Upper die of hand pliers that crimp red, blue and yellow insulated terminals. 10,000 needed yearly.

Datum: lower jaw's pivot; x along the nests (tip negative), y up, mm, tool shut.
- Held by 5.9 mm pins at (-12.5, 18.4) and (26.3, 8.0), between plates 8.3 apart that cover everything behind x = -10.5 and, ahead of that, reach 8.5 round the front pin.
- The lower jaw's eye, radius 8, turns at the datum in the same plane.
- It must stop the lower jaw 12.2° open, when that jaw's back lies along (6.5, 4.7) to (14.1, -5.9).
- Terminal axes at x = -41, -31.7, -20; y = -1.95, -1.9, -1.45.
- Closed heights: conductor 2.5, 2.9, 3.9 at the far face; insulation 3.9, 4.1, 5.5 at the near face.
- Lower troughs are 5.7, 6.7 and 9 wide at y = -2.7, flanks 12°.
- The jaws touch at the tip, x = -46, y = 0.5.
- Nests need a colour code.
- Worst load: 18 kN at the yellow nest, 21 kN on the front pin.

Three shaped nests, a stop and two pin bores in one solid piece suit investment casting. I use 42CrMo4, hardened after the bores are reamed and the conductor nests milled.

The body is 8 mm thick, to fit between the plates. The front pin bears with 21,000/(8 × 6) = 438 MPa and has about 5 mm of metal to the jaw's edge. Ahead of the plates a pad on the near face thickens the jaw to 10.5 mm, and to 12.5 mm at the yellow nest, so conductor and insulation zones fit side by side with a ramp between them.

Punches reach down into the lower troughs with 0.25 mm of play each side, so the sleeve can't squeeze out. A bore of 8.8 mm radius clears the turning eye by 0.8 mm, and a heel beside it forms the opening stop. Recesses 2 mm deep on both faces leave a 4 mm web and keep the casting's sections even. Shallow pockets take the colours.

The part in FreeCAD (millimetres):

```python
"""Fixed jaw. With stock it is the casting: that much is left on the conductor ovals, and it has no holes."""

from math import acos, atan2, cos, degrees, radians, sin, tan
import FreeCAD as App
import Part
from FreeCAD import Vector


def swung(x, y, angle):
    a = radians(angle)
    return x * cos(a) - y * sin(a), x * sin(a) + y * cos(a)


def polar(length, angle):
    return Vector(*swung(length, 0, angle))


def bearing(v):
    return degrees(atan2(v.y, v.x))


JAW_T = 8
B = Vector(25, -25)  # handle on the moving jaw
C = Vector(39, -9.5)  # knee of the toggle
D = Vector(49.5, 12)  # eccentric axle
JAW_PINS = [(-18, 13), (22, 16.5)]
SQUEEZE, SPREAD = 4.6, -40  # the handle's turn on the jaw, to fully shut and to open, where the yellow nest clears 8 mm and a hand spans the grips
SMALL = 6
THROW = 1
SCREW_ANGLE = 128
WHEEL_NOTCHES = 10
WHEEL_PITCH = 360 / WHEEL_NOTCHES
WHEEL_SKEW = WHEEL_PITCH * 5 / 8  # of the notches to the flats, on the wheel that turns the eccentric to set the crimping pressure
SETTING = SCREW_ANGLE - 4 * WHEEL_PITCH + WHEEL_SKEW  # the wheel's zero: with the pins centred and no load, the lands just meet
CAM_AT = D + polar(THROW, SETTING)


def jaw_turn(handle):
    """How far the jaw opens when the handle is turned on it."""
    arm = C - B
    knee = B + Vector(*swung(arm.x, arm.y, handle))
    spread = acos((knee.Length**2 + CAM_AT.Length**2 - (CAM_AT - C).Length ** 2) / (2 * knee.Length * CAM_AT.Length))
    return bearing(CAM_AT) - degrees(spread) - bearing(knee)


JAW_OPEN, JAW_SHUT = jaw_turn(SPREAD), jaw_turn(SQUEEZE)
DIE_ANGLE = 20  # of the line of the nests, in the plates' axes; B, C, D and JAW_PINS are given in those axes, from the same pivot
TIP, PAD_STEP, PAD_END = -46, -26.5, -13.5
PAD_H, STEP_H, STEP_SLOPE, PAD_R = 2.5, 2, 15, 0.8
UPPER_PAD = 4.4
UPPER_BLEND = 1
LAND, RELIEF, FLOOR = 0.5, 0.5, -2.7  # the lands meet at the tip, and are relieved toward the pivot
FLANK, PUNCH_PLAY = 12, 0.25
BELL, BARREL_L, RAMP = 0.5, 4.5, 2  # from the far face: a bell mouth, the conductor crimp, and a ramp to the insulation crimp
NESTS = [  # x, trough, then (oval, height, gap beside the oval) of the conductor crimp and of the insulation crimp, both over the sleeve
    (-41, 5.7, (4.6, 2.5, 0.9), (4.4, 3.9, 1.5)),  # red terminals to DIN 46237, 0.5 to 1 mm2
    (-31.7, 6.7, (5.4, 2.9, 0.9), (4.8, 4.1, 1.6)),  # blue, 1.5 to 2.5 mm2
    (-20, 9, (7.4, 3.9, 1), (6.2, 5.5, 2.5)),  # yellow, 4 to 6 mm2
]  # a conductor crimp has four fifths of the section of barrel, sleeve and largest wire, and its gap takes the folded sleeve
LABEL_Y, LABEL, LABEL_R, SIGN_DEPTH = 7.8, (5.7, 3.6), 1.4, 0.4
EDGE_R, ROOT_R = 0.5, 0.5
HUB_R = 8
HUB_PLAY = 0.8
BACK_ANGLE = -66.5
HEEL_L, HEEL_ANGLE = 13, BACK_ANGLE + JAW_OPEN - JAW_SHUT  # the moving jaw's back stops on this heel of the fixed jaw
FIXED_OUTLINE = [(TIP, LAND, 0), (-HUB_R - HUB_PLAY, LAND + RELIEF, 2), (-7.5, 4, 0), (*swung(0, HUB_R, HEEL_ANGLE), 0), (*swung(HEEL_L, HUB_R, HEEL_ANGLE), 0),
                 (30, 0, 6), (34.5, 11.5, 6), (-11, 27.5, 8), (-29.5, 21.5, 90), (TIP, 11, 3)]
FIXED_HOLES = [swung(x, y, -DIE_ANGLE) for x, y in JAW_PINS]
FIXED_WEB, FIXED_WEB_R = [(-7, 15.5), (19, 6), (21.5, 13), (-4.5, 22.5)], 2
WEB_DEPTH = 2
WEB_R = 0.8
FAR = Vector(0, 0, -JAW_T / 2)  # the far face of the jaw


def upright(shape):
    """The straight edges along Z."""
    return [e for e in shape.Edges if e.Length - abs(e.Vertexes[0].Z - e.Vertexes[-1].Z) < 1e-6]


def prism(points, z, height):
    outline = [Vector(x, y, z) for x, y in points]
    return Part.Face(Part.makePolygon(outline + outline[:1])).extrude(Vector(0, 0, height))


def rounded(corners, z):
    """Draws lines from the first corner to the last, with each corner between them rounded to its radius."""
    edges = []
    last = Vector(*corners[0][:2], z)
    for before, (x, y, radius), after in zip(corners, corners[1:], corners[2:]):
        at = Vector(x, y, z)
        if not radius:
            edges.append(Part.LineSegment(last, at).toShape())
            last = at
            continue
        u = (Vector(*before[:2], z) - at).normalize()
        v = (Vector(*after[:2], z) - at).normalize()
        half = u.getAngle(v) / 2
        start, end = at + u * (radius / tan(half)), at + v * (radius / tan(half))
        middle = at + (u + v).normalize() * (radius / sin(half) - radius)
        edges.append(Part.LineSegment(last, start).toShape())
        edges.append(Part.Arc(start, middle, end).toShape())
        last = end
    edges.append(Part.LineSegment(last, Vector(*corners[-1][:2], z)).toShape())
    return edges


def slab(corners, thickness):
    outline = Part.Wire(rounded(corners + corners[:1], -thickness / 2))
    return Part.Face(outline).extrude(Vector(0, 0, thickness))


def jaw_blank(corners, width, blend):
    """A jaw's flat body with the two-step pad that carries its nests."""
    length = PAD_END - TIP
    first = Part.makeBox(2 * length, 2 * width, PAD_H, Vector(TIP - length, -width, JAW_T / 2))
    first = first.makeFillet(PAD_R, upright(first))

    middle, base = (PAD_STEP + PAD_END) / 2, JAW_T / 2 + PAD_H
    sections = []
    for z, inset in ((base, 0), (base + STEP_H, STEP_H * tan(radians(STEP_SLOPE)))):
        x, y, r = (PAD_END - PAD_STEP) / 2 - inset, width - inset, PAD_R - inset
        sections.append(Part.Wire(rounded([(middle, -y, 0), (middle + x, -y, r), (middle + x, y, r),
                                           (middle - x, y, r), (middle - x, -y, r), (middle, -y, 0)], z)))
    step = Part.makeLoft(sections, True, True)

    foot = App.BoundBox(
        TIP - length - 0.1, -width - 0.1, JAW_T / 2 - 0.1,
        TIP + length + 0.1, width + 0.1, JAW_T / 2 + 0.1,
    )
    x, y = length + blend + 0.2, width + blend + 0.2
    pad = Part.makeBox(2 * x, 2 * y, JAW_T, Vector(TIP - x, -y, -JAW_T / 2)).fuse(first)
    pad = pad.makeFillet(blend, [e for e in pad.Edges if foot.isInside(e.CenterOfMass)])
    pad = pad.fuse(step).common(slab(corners, 4 * JAW_T))

    body = slab(corners, JAW_T)
    body = body.makeFillet(EDGE_R, [e for e in body.Edges if abs(e.CenterOfMass.z) > JAW_T / 2 - 0.1])
    return body.fuse(pad).removeSplitter()


def recess(web, radius):
    """The hollows on both faces that leave a web within a rim."""
    hollow = prism(web, JAW_T / 2 - WEB_DEPTH, WEB_DEPTH)
    hollow = hollow.makeFillet(radius, upright(hollow))
    floor = min(hollow.Faces, key=lambda f: f.CenterOfMass.z)
    hollow = hollow.makeFillet(WEB_R, floor.Edges)
    return Part.makeCompound([hollow, hollow.mirror(Vector(0, 0, 0), Vector(0, 0, 1))])


def trough_half(trough, y):
    return trough / 2 + (y - FLOOR) * tan(radians(FLANK))


def nest_axis(sleeve):
    return FLOOR + sleeve[2] / 2


def nest_room(nest, side, stock):
    """What the upper (1) or lower (-1) die leaves free. All its sections lie on the terminal's axis: flats with half an oval between them."""
    x, trough, barrel, sleeve = nest
    axis, z = nest_axis(sleeve), -JAW_T / 2
    mouth, rough = (barrel[0], barrel[1] + BELL, barrel[2] + BELL), (barrel[0], barrel[1] - 2 * stock, barrel[2])
    zones = [(BELL, mouth, barrel), (BARREL_L, rough, rough), (RAMP, barrel, sleeve), (JAW_T, sleeve, sleeve)]
    rooms = []
    for length, *ends in zones:
        sections = []
        for level, (oval, height, gap) in zip((z, z + length), ends):
            flat, away = axis + side * gap / 2, axis - side * JAW_T / 2
            near, far = (trough_half(trough, y) + max(side, 0) for y in (flat, away))  # above, it runs out past the punch
            corners = [(x + oval / 2, flat, 0), (x + near, flat, ROOT_R), (x + far, away, ROOT_R),
                       (x - far, away, ROOT_R), (x - near, flat, ROOT_R), (x - oval / 2, flat, 0)]
            arc = Part.Arc(
                Vector(x - oval / 2, flat, level),
                Vector(x, axis + side * height / 2, level),
                Vector(x + oval / 2, flat, level),
            )
            sections.append(Part.Wire(rounded(corners, level) + [arc.toShape()]))
        rooms.append(Part.makeLoft(sections, True, True))
        z += length
    return rooms[0].multiFuse(rooms[1:])


stock = 0

jaw = (
    jaw_blank(FIXED_OUTLINE, UPPER_PAD, UPPER_BLEND)
    .cut(Part.makeCylinder(HUB_R + HUB_PLAY, JAW_T, FAR))
    .cut(recess(FIXED_WEB, FIXED_WEB_R))
)
for x, trough, _, sleeve in NESTS:  # the punches
    foot, root = ((trough_half(trough, y) - PUNCH_PLAY, y) for y in (nest_axis(sleeve), LAND + 2 * RELIEF))
    punch = prism(
        [(x + half, y) for half, y in (foot, root)] + [(x - half, y) for half, y in (root, foot)],
        FAR.z,
        JAW_T + PAD_H + (STEP_H if x > PAD_STEP else 0),
    )
    jaw = jaw.fuse(punch)
jaw = jaw.removeSplitter()
roots = [
    e for e in upright(jaw)
    if e.Length > JAW_T + 0.01 and TIP + EDGE_R < e.CenterOfMass.x < PAD_END and e.CenterOfMass.y > LAND
]
jaw = jaw.makeFillet(ROOT_R, roots)
for nest in NESTS:
    jaw = jaw.cut(nest_room(nest, 1, stock))
for nest in NESTS:  # pockets for the colour code
    corner = Vector(nest[0] - LABEL[0] / 2, LABEL_Y - LABEL[1] / 2, JAW_T / 2 - SIGN_DEPTH)
    label = Part.makeBox(*LABEL, SIGN_DEPTH, corner)
    jaw = jaw.cut(label.makeFillet(LABEL_R, upright(label)))
if not stock:
    for x, y in FIXED_HOLES:
        jaw = jaw.cut(Part.makeCylinder(SMALL / 2, JAW_T, FAR + Vector(x, y, 0)))

result = jaw.removeSplitter()
Part.show(result)
```
